- Job: close the tops of a small quadcopter's four arms, hold its motors upright and tie the arms together.
- Datum: floor centre under the aircraft, z up; mm. Arms run at 45° to x and y.
- Motors: 6.0 diameter, axes at (±18.5, ±18.5), front faces at z 19.6.
- Propeller hubs: 2.7 diameter, turning, from z 20.4 up; blades pass above z 21.5.
- Lower shell: seam at z 14; arms 5.6 wide, pods of 4.1 radius. Each pod has an outward tab to catch, 3.9 wide, reaching 4.55 from the motor's axis, underside at z 12.85.
- Flight board: top at z 15.2, edge 13.5 from the centre along the arms; its charge socket fills x ±3.3, y 8.6 to 16.1, up to z 19.
- Canopy: 15.7 radius at its foot; arches 0.1 clear of the arms, whose tops lie at z 17.6.
- Loads: 0.08 N thrust a motor; a 1 m drop of 18.4 g.
- The front left and rear right arms, toward (18.5, -18.5) and (-18.5, 18.5), need a mark for their clockwise propellers. Their motors have red and blue leads, the others white and black.
- 200,000 a year, assembled by hand.

Four caps on one cross go on in a single push, so the frame is one ABS moulding made with a straight pull.

Each cap has a 0.95 mm roof, 0.15 mm above the motor. Two ribs 5.86 mm apart grip the 6.0 mm can by springing the cap slightly oval. The hole in the roof clears the hub by about 0.37 mm all round. Two windows beside the roof are open from above, and so is the top of each latch's bar, so no slide is needed.

A loop 0.8 mm thick hangs from each cap and snaps 0.25 mm over the tab. A recess behind its legs frees them up to z 15.4, which gives them 2.65 mm above the bar to bend.

The arms are hollow for the motor leads. Spokes 3.7 mm wide join them diagonally over the board and so pass either side of the charge socket. Shallow dimples mark the two clockwise arms. The frame fits just as well a quarter turn round, which would mark the wrong two and lead to propellers that push the aircraft down. So whoever fits it sets the dimples over the motors with red and blue leads.

The model, in FreeCAD:

```python
"""Upper frame."""

import math
import FreeCAD as App
import Part
from FreeCAD import Vector

MOTOR_PITCH = 37
ARM_R = MOTOR_PITCH / math.sqrt(2)  # from the centre to each shaft
ARM_ANGLES = {"front left": -45, "front right": -135, "rear right": 135, "rear left": 45}
CLOCKWISE = ("front left", "rear right")  # seen from above; these take propeller A
WALL = 0.95
DRAFT = 1.5
SHUT_OFF = 3  # draft of the arms' sides, and of the canopy's arches over them
SEAM_Z = 14
ARM_W, ARM_BOTTOM_Z, ARM_TOP_Z = 5.6, 11.7, 17.6
ARM_UPPER_EDGE = 2.1
ARM_BLEND = 0.6
ARM_ROOT_R = 13.8  # the arms' side walls end here, inside the canopy
POD_R, POD_BORE_R = 4.1, 3.1
POD_STEP_Z, POD_STEP_H, POD_STEP_EDGE, POD_NECK_R = 16.4, 0.45, 0.7, 3.85
WINDOW_Z, WINDOW_END, SILL_EDGE, BRIDGE_W, BRIDGE_EDGE = 19, 0.4, 0.25, 2.9, 0.9
CAP_R, CAP_Z, CAP_EDGE, CAP_HOLE_D = 2.9, 20.7, 0.5, 3.5
SEAT_DRAFT, BORE_LEAD = 0.9, 0.3
MOTOR_GRIP, GRIP_RIB_W, MOTOR_LEAD_IN = 0.14, 0.8, 0.6  # two ribs stand this much closer than the can, which springs the cap oval
ARM_DIMPLE_R, ARM_DIMPLE_D, ARM_DIMPLE_DEPTH = 19, 0.9, 0.1  # on the arms that take propeller A; the gates lie on the caps
CROSS_BLEND = 4  # between the frame's spokes
TAB_Z = 12.85
LOOP_INNER_R, LOOP_R, LOOP_W, LOOP_WINDOW_W = 4.3, 5.1, 6.4, 4.4  # the loop springs 0.25 over the tab, with 3 N and 40 MPa in its legs
LOOP_ROOT_Z, LOOP_RELIEF_R = 15.4, 3.8  # a recess behind each leg frees it up to here
LOOP_SHOULDER_Z, LOOP_TOP_Z = 15.7, 16.3
LOOP_CORNER, LOOP_EDGE = 1.0, 0.3
LOOP_LEAD_W, LOOP_LEAD_H, LATCH_PLAY = 0.25, 0.5, 0.1
MOTOR_D = 6
Z_AXIS = Vector(0, 0, 1)


def lean(height, degrees):
    return height * math.tan(math.radians(degrees))


def near(a, b):
    return abs(a - b) < 0.01


def radius_of(point):
    return math.hypot(point.x, point.y)


def on_arm(arm, along, across=0.0, z=0.0):
    """A point given along an arm from the aircraft's centre, and across it."""
    return App.Rotation(Z_AXIS, ARM_ANGLES[arm]).multVec(Vector(along, across, z))


def at(r, z):
    """A point of a turned profile."""
    return Vector(r, 0, z)


def rounded(before, corner, after, radius):
    """The arc that rounds a corner between two neighbouring points."""
    a = (before - corner).normalize()
    b = (after - corner).normalize()
    half = a.getAngle(b) / 2
    setback = radius / math.tan(half)
    middle = (a + b).normalize() * (radius / math.sin(half) - radius)
    return Part.Arc(corner + a * setback, corner + middle, corner + b * setback)


def outline(*parts):
    """A face bounded by points and arcs, joined by straight lines."""
    edges = []
    for part, following in zip(parts, parts[1:] + parts[:1]):
        start, end = part, following
        if not isinstance(part, Vector):
            edges.append(part.toShape())
            start = part.EndPoint
        if not isinstance(following, Vector):
            end = following.StartPoint
        if start.distanceToPoint(end) > 1e-6:
            edges.append(Part.LineSegment(start, end).toShape())
    return Part.Face(Part.Wire(edges))


def turned(profile, seam=180):
    """A profile revolved about the motor's axis, with the seam of its faces at the given angle."""
    return profile.rotated(Vector(), Z_AXIS, seam).revolve(Vector(), Z_AXIS, 360)


def arch(grow=0.0):
    """The section of an arm's top, grown or shrunk all round."""
    half, top = ARM_W / 2 + grow, ARM_TOP_Z + grow
    high = half - lean(top - SEAM_Z, SHUT_OFF)
    a, b = Vector(0, -half, SEAM_Z), Vector(0, half, SEAM_Z)
    c, d = Vector(0, high, top), Vector(0, -high, top)
    radius = ARM_UPPER_EDGE + grow
    return outline(a, b, rounded(b, c, d, radius), rounded(c, d, a, radius))


def latch_loop():
    """The stirrup that hangs from the cap and snaps under the lower shell's tab."""
    root = POD_R - WALL / 2
    foot, shoulder, top = at(LOOP_R, ARM_BOTTOM_Z), at(LOOP_R, LOOP_SHOULDER_Z), at(root, LOOP_TOP_Z)
    loop = turned(outline(at(root, ARM_BOTTOM_Z), foot, rounded(foot, shoulder, top, LOOP_CORNER), top))
    loop = loop.common(Part.makeBox(2 * LOOP_R, LOOP_W, CAP_Z, Vector(0, -LOOP_W / 2, 0)))
    corners = [e for e in loop.Edges
               if near(e.CenterOfMass.z, ARM_BOTTOM_Z) and near(abs(e.CenterOfMass.y), LOOP_W / 2)]
    loop = loop.makeFillet(LOOP_CORNER, corners)
    outer = [e for e in loop.Edges
             if all(near(radius_of(v.Point), LOOP_R) for v in e.Vertexes) and e.CenterOfMass.z < SEAM_Z]
    loop = loop.makeFillet(LOOP_EDGE, outer)
    window = Part.makeBox(2 * LOOP_R, LOOP_WINDOW_W, LOOP_TOP_Z, Vector(0, -LOOP_WINDOW_W / 2, TAB_Z - LATCH_PLAY))
    # room for the lower shell's ring, with a lead-in
    ring = turned(outline(at(0, ARM_BOTTOM_Z), at(LOOP_INNER_R + LOOP_LEAD_W, ARM_BOTTOM_Z),
                          at(LOOP_INNER_R, ARM_BOTTOM_Z + LOOP_LEAD_H), at(LOOP_INNER_R, SEAM_Z), at(0, SEAM_Z)))
    return loop.cut(window).cut(ring)


def loop_relief():
    """The recess behind each leg of the loop, round at its top."""
    a, b = at(LOOP_RELIEF_R, SEAM_Z), at(LOOP_INNER_R, SEAM_Z)
    c, d = at(LOOP_INNER_R, LOOP_ROOT_Z), at(LOOP_RELIEF_R, LOOP_ROOT_Z)
    radius = 0.45 * (LOOP_INNER_R - LOOP_RELIEF_R)
    relief = turned(outline(a, b, rounded(b, c, d, radius), rounded(c, d, a, radius)))
    relief = relief.common(Part.makeBox(2 * LOOP_R, LOOP_W, CAP_Z, Vector(0, -LOOP_W / 2, 0)))
    return relief.cut(Part.makeBox(4 * LOOP_R, LOOP_WINDOW_W, CAP_Z, Vector(-2 * LOOP_R, -LOOP_WINDOW_W / 2, 0)))


def upper_pod():
    """Outside of one arm's top and its motor cap; +x points outward from the motor's axis."""
    neck_z = POD_STEP_Z + POD_STEP_H
    cap_h = CAP_Z - WINDOW_Z
    cap = Part.makeCone(CAP_R, CAP_R - lean(cap_h, DRAFT), cap_h, Vector(0, 0, WINDOW_Z))
    cap = cap.makeFillet(CAP_EDGE, [e for e in cap.Edges if near(e.CenterOfMass.z, CAP_Z)])

    foot = at(POD_R, SEAM_Z)
    step = at(POD_R - lean(POD_STEP_Z - SEAM_Z, DRAFT), POD_STEP_Z)
    neck = at(POD_NECK_R, neck_z)
    rim = at(POD_NECK_R - lean(CAP_Z - neck_z, DRAFT), CAP_Z)
    step_arc = rounded(foot, step, neck, POD_STEP_EDGE)
    neck_arc = rounded(step, neck, rim, POD_STEP_EDGE)
    rim_arc = rounded(neck, rim, at(0, CAP_Z), BRIDGE_EDGE)
    low, high = neck_arc.EndPoint, rim_arc.StartPoint
    # The seams of the lowest and the highest part lie where the arm and a window take them away
    lower = turned(outline(at(0, SEAM_Z), foot, step_arc, neck_arc, at(0, low.z)))
    middle = turned(outline(at(0, low.z), low, high, at(0, high.z)), 0)
    upper = turned(outline(at(0, high.z), rim_arc, at(0, CAP_Z)), 90)
    arm = arch().extrude(Vector(ARM_ROOT_R - ARM_R, 0, 0))
    pod = lower.multiFuse([middle, upper, arm]).removeSplitter()
    blend = [e for e in pod.Edges
             if e.CenterOfMass.z > SEAM_Z + 0.1 and -POD_R < e.CenterOfMass.x < -POD_R / 2]
    pod = pod.makeFillet(ARM_BLEND, blend)

    for side in (1, -1):
        inner, outer = side * BRIDGE_W / 2, side * (BRIDGE_W / 2 + POD_R)
        a, b = Vector(-2 * POD_R, inner, WINDOW_Z + POD_R), Vector(-2 * POD_R, inner, WINDOW_Z)
        c, d = Vector(-2 * POD_R, outer, WINDOW_Z), Vector(-2 * POD_R, outer, WINDOW_Z + POD_R)
        window = outline(a, rounded(a, b, c, WINDOW_END), c, d)
        pod = pod.cut(window.extrude(Vector(4 * POD_R, 0, 0)))
    sills = [e for e in pod.Edges
             if near(e.CenterOfMass.z, WINDOW_Z) and abs(e.CenterOfMass.y) > BRIDGE_W]
    pod = pod.makeFillet(SILL_EDGE, sills)
    return pod.fuse(cap).removeSplitter()


def upper_pod_room():
    """The motor's seat with its two ribs, the hole for the propeller's hub, and the channel in the arm."""
    roof = CAP_Z - WALL
    room = turned(outline(at(0, SEAM_Z), at(POD_BORE_R + BORE_LEAD, SEAM_Z), at(POD_BORE_R, SEAM_Z + BORE_LEAD),
                          at(POD_BORE_R - lean(roof - SEAM_Z, SEAT_DRAFT), roof), at(CAP_HOLE_D / 2, roof),
                          at(CAP_HOLE_D / 2 - lean(WALL, DRAFT), CAP_Z), at(0, CAP_Z)))
    room = room.fuse(arch(-WALL).extrude(Vector(ARM_ROOT_R - ARM_R, 0, 0))).removeSplitter()
    tip = (MOTOR_D - MOTOR_GRIP) / 2
    for side in (1, -1):
        rib = outline(Vector(-GRIP_RIB_W / 2, side * tip, CAP_Z),
                      Vector(-GRIP_RIB_W / 2, side * tip, SEAM_Z + 2 * MOTOR_LEAD_IN),
                      Vector(-GRIP_RIB_W / 2, side * POD_NECK_R, SEAM_Z - 2 * MOTOR_LEAD_IN),
                      Vector(-GRIP_RIB_W / 2, side * POD_NECK_R, CAP_Z))
        room = room.cut(rib.extrude(Vector(GRIP_RIB_W, 0, 0)))
    return room


plate_z = ARM_TOP_Z - WALL
pod = upper_pod().fuse(latch_loop()).removeSplitter()
pod = pod.cut(upper_pod_room()).cut(loop_relief()).removeSplitter()
pod = pod.translated(Vector(ARM_R, 0, 0))
pods = [pod.rotated(Vector(), Z_AXIS, angle) for angle in ARM_ANGLES.values()]

# The cross that joins the arms over the flight board
half = ARM_W / 2 - WALL
spokes = []
for arm in ARM_ANGLES:
    left = on_arm(arm, ARM_ROOT_R, half, plate_z)
    right = on_arm(arm, ARM_ROOT_R, -half, plate_z)
    corner = on_arm(arm, half, -half, plate_z)
    following = on_arm(arm, half, -ARM_ROOT_R, plate_z)
    spokes += [left, right, rounded(right, corner, following, CROSS_BLEND)]
cross = outline(*spokes).extrude(Vector(0, 0, WALL))
frame = cross.multiFuse(pods).removeSplitter()

for arm in CLOCKWISE:
    dimple = Part.makeCone(ARM_DIMPLE_D / 2 - ARM_DIMPLE_DEPTH, ARM_DIMPLE_D / 2, ARM_DIMPLE_DEPTH,
                           on_arm(arm, ARM_DIMPLE_R, z=ARM_TOP_Z - ARM_DIMPLE_DEPTH))
    frame = frame.cut(dimple)

result = frame
Part.show(result)
```
